- Purpose: the fixed axle on which a track's idler wheel turns, inside a fork.
- Datum: the wheel's middle plane; everything is symmetrical about it.
- Bearings: two 6205 (bore 25, width 15, inner ring 33.6 outside), from 21 to 36 mm on each side. Their inner rings don't turn.
- Fork: cheeks with inner faces at 40 mm, 10 thick, each with a 13.5 mm hole for an M12 bolt. A loose 4 mm ring fills the space between bearing and cheek.
- Bolts reach up to 20 mm inside the cheeks.
- Load: 7.4 kN radially at peak track pull, and in turns about 1.2 kN sideways at the wheel's rim, 112 mm from the axis.
- Wet, gritty surroundings.
- Quantity: 120 a year.

Each bearing passes 3.7 kN to a cheek 11.5 mm away, and the side force at the rim can add 1.2 x 112/57 = 2.4 kN. That is 70 N m, about 48 MPa in a 25 mm journal with its tapped hole, so the bearing bore sets the size and not the strength.

The axle is turned from both ends of a sawn C45 blank and zinc plated, with the journals at 25.01 for a light press. The middle is 31 mm thick, which gives each inner ring a 3 mm shoulder and stays below its 33.6 mm outside.

The ends stop at 39.7, 0.3 short of the cheeks. The bolts therefore clamp cheek, ring, bearing and shoulder together, and the axle can't hold the cheeks apart. Both ends are tapped M12, 24 deep, which takes the bolts with some depth to spare.

CAD program (CadQuery, mm):

```python
"""Idler axle."""

import cadquery as cq

SIDES = (">Z", "<Z")
PITCH = {3: 0.5, 4: 0.7, 5: 0.8, 6: 1, 8: 1.25, 10: 1.5, 12: 1.75, 16: 2}
CORE = {3: 2.5, 4: 3.3, 5: 4.2, 6: 5, 8: 6.8, 10: 8.5, 12: 10.2, 16: 14}
IDLER_HALF = 36
FORK_GAP = 80
B6205 = (25, 52, 15, 33.6)


def tapped(body, face, d, depth):
    """Blind tapped holes, drilled three pitches deeper than their thread."""
    return body.faces(face).workplane().cboreHole(CORE[d], d, depth, depth + 3 * PITCH[d])


IDLER_SEAT = IDLER_HALF - B6205[2]
IDLER_AXLE_END = FORK_GAP / 2 - 0.3

axle = (
    cq.Workplane("XY")
    .cylinder(2 * IDLER_AXLE_END, (B6205[0] + 0.01) / 2)
    .faces("<Z or >Z")
    .edges()
    .chamfer(1)
    .union(cq.Workplane("XY").cylinder(2 * IDLER_SEAT, 31 / 2))
)
for side in SIDES:
    axle = tapped(axle, side, 12, 24)

result = axle
```
